- Purpose: to press the middle of a transformer's yoke, a stack of thin steel sheets, between two steel channels. It runs once round yoke and channels and passes through the core's window.
- Datum: x from the core's middle plane, z from the channels' mid-height towards the window.
- The channels offer four rounded rests, 8 mm in diameter and 30 mm long, centred at x ±148 and z ±84 mm.
- In the window it lies on the yoke's flat, 62 mm wide, at z 109. The coils begin at z 129.
- Outside the channels, a bare conductor stands at x 160 and the tank's floor at z -102.
- It must hold a pull of 14 kN.
- The yoke's flux induces 10 V in any closed loop round it. A hole through the sheets would raise the flux density beside it.
- It lies in mineral oil, at up to 105 °C. The lower yoke's two bands go through the oven drying of core and coils; the upper yoke's two are wound on after it, once the coils have been drawn up again.
- Yearly number: 2,400.

Anything that rings the yoke also rings its flux. A steel strap would be a shorted turn at 10 V, so the band is resin-glass tape, which doesn't conduct. Bolts through the yoke would avoid the loop but cost section: a 20 mm hole in a 190 mm strip raises the local flux density by 20/170, or 12%.

The tape is wound on under tension and bonds to itself as it cures, so it needs no buckle. On the lower yoke it cures while the core and coils are dried, with no heating of its own. The upper yoke's bands are wound on after that drying, so the core and coils must go back in the oven until these have cured too, before the oil goes in.

Its section is 25 x 3 mm. At 14 kN that is 14,000/75 = 187 MPa along the glass. Its two runs press the channels together with about 28 kN.

A width of 25 mm leaves 2.5 mm of each rest free on either side, so the tape's edges don't hang over a corner. At 3 mm thick it stays 17 mm from the coils and 5 mm from the bare conductor.

The part in CadQuery (millimetres):

```python
"""Yoke band. Resin-glass tape, wound under tension through the window (+z) and round both clamps. It presses the yoke's middle, and is no shorted turn."""

import cadquery as cq

rail_height = 60
pan_t = 4
floor_z = rail_height + pan_t
core_steps = ((190, 62), (175, 96), (155, 126), (130, 152), (100, 172), (60, 190))  # strip width, stack
core_size = core_steps[0][0]
foot_t = 12
foot_pad_t = 4
foot_z = floor_z + 5  # 5 above the tank's floor
lower_yoke_z = foot_z + foot_t + foot_pad_t + core_size / 2
clamp_height = 170
clamp_flange = 55
clamp_t = 5
clamp_pad_t = 2
clamp_x = core_size / 2 + clamp_pad_t
lower_clamp_z = foot_z + foot_t + clamp_height / 2
band_width = 25
band_t = 3
band_rest_d = 8
band_rest_x, band_rest_z = clamp_x + clamp_flange - band_rest_d / 2, (clamp_height + band_rest_d) / 2 - clamp_t

r, crown = band_rest_d / 2, lower_yoke_z + core_size / 2 - lower_clamp_z
half = [(band_rest_x, -band_rest_z), (band_rest_x, band_rest_z), (core_steps[0][1] / 2, crown - r)]
centres = half + [(-x, z) for x, z in reversed(half)]

window = cq.Workplane("XZ").polyline(centres).close().offset2D(r).extrude(band_width / 2, both=True)
band = (
    cq.Workplane("XZ")
    .polyline(centres)
    .close()
    .offset2D(r + band_t)
    .extrude(band_width / 2, both=True)
    .cut(window)
)

result = band
```
